In a spring-applied motor brake, this moving plate is pressed on a 52 to 68 mm friction ring by six 8 mm springs, 373 N in all, and pulled back 0.3 mm by an electromagnet. Round the common axis, the magnet's coil lies between 50 and 70 mm diameter, its inner pole between 34 and 50 mm; three 9 mm guide posts stand at 40.5 mm radius at 60°, 180° and 300°, with a spring 15° to each side of each at 41.5 mm; a 3 mm coil lead crosses the rim at −10°; and a hub 32 mm across turns in the middle. The posts stop the plate from turning under 3.9 N m, the housing is 97 mm inside round the plate and 94 mm at its mouth, and two M4 screws must be able to draw the plate off by hand; 1,500 a year.

The plate has to carry magnetic flux and stay flat, so it is laser-cut from mild steel S235 and ground. Its surface is blackened against rust.

Its 5.8 mm thickness follows from the flux. At the coil's inner edge the section is π × 50 × 5.8 = 911 mm², close to the inner pole's 1,056 mm². A much thinner plate would saturate first.

The outside is 93 mm, just enough to cover the springs, which reach 45.5 mm radius, and still move freely in the housing. The 34 mm hole clears the turning hub by 1 mm.

Three slots, 9.3 mm wide and open at the rim, slide on the posts. Each post takes 3.9 / (3 × 0.0405) = 32 N, so the slots need no hardening. A fourth slot lets the coil's lead pass. Two M4 threads at 90° and 270°, between the springs, take the screws that free the brake by hand.

The model, in CadQuery:

```python
"""Armature."""

from math import cos, radians, sin
import cadquery as cq

PLATE_D = 93
ARMATURE_T = 5.8
ARMATURE_BORE = 34
BRAKE_SCREW_R = 40.5
BRAKE_SCREW_ANGLES = (60, 180, 300)
SLEEVE_D = 9
RELEASE_ANGLES = (90, 270)
GLAND_ANGLE = -10


def polar(r, angle):
    return r * cos(radians(angle)), r * sin(radians(angle))


RELEASE_AT = [polar(BRAKE_SCREW_R, a) for a in RELEASE_ANGLES]

armature = (
    cq.Workplane("XY")
    .circle(PLATE_D / 2)
    .circle(ARMATURE_BORE / 2)
    .extrude(ARMATURE_T)
)

for angle in (*BRAKE_SCREW_ANGLES, GLAND_ANGLE):
    slot = (
        cq.Workplane("XY")
        .center(BRAKE_SCREW_R + 5, 0)
        .slot2D(10 + SLEEVE_D + 0.3, SLEEVE_D + 0.3)
        .extrude(ARMATURE_T)
        .rotate((0, 0, 0), (0, 0, 1), angle)
    )
    armature = armature.cut(slot)

armature = (
    armature.faces(">Z")
    .workplane(origin=(0, 0, ARMATURE_T))
    .pushPoints(RELEASE_AT)
    .hole(2 * 2)  # M4
)

result = armature
```
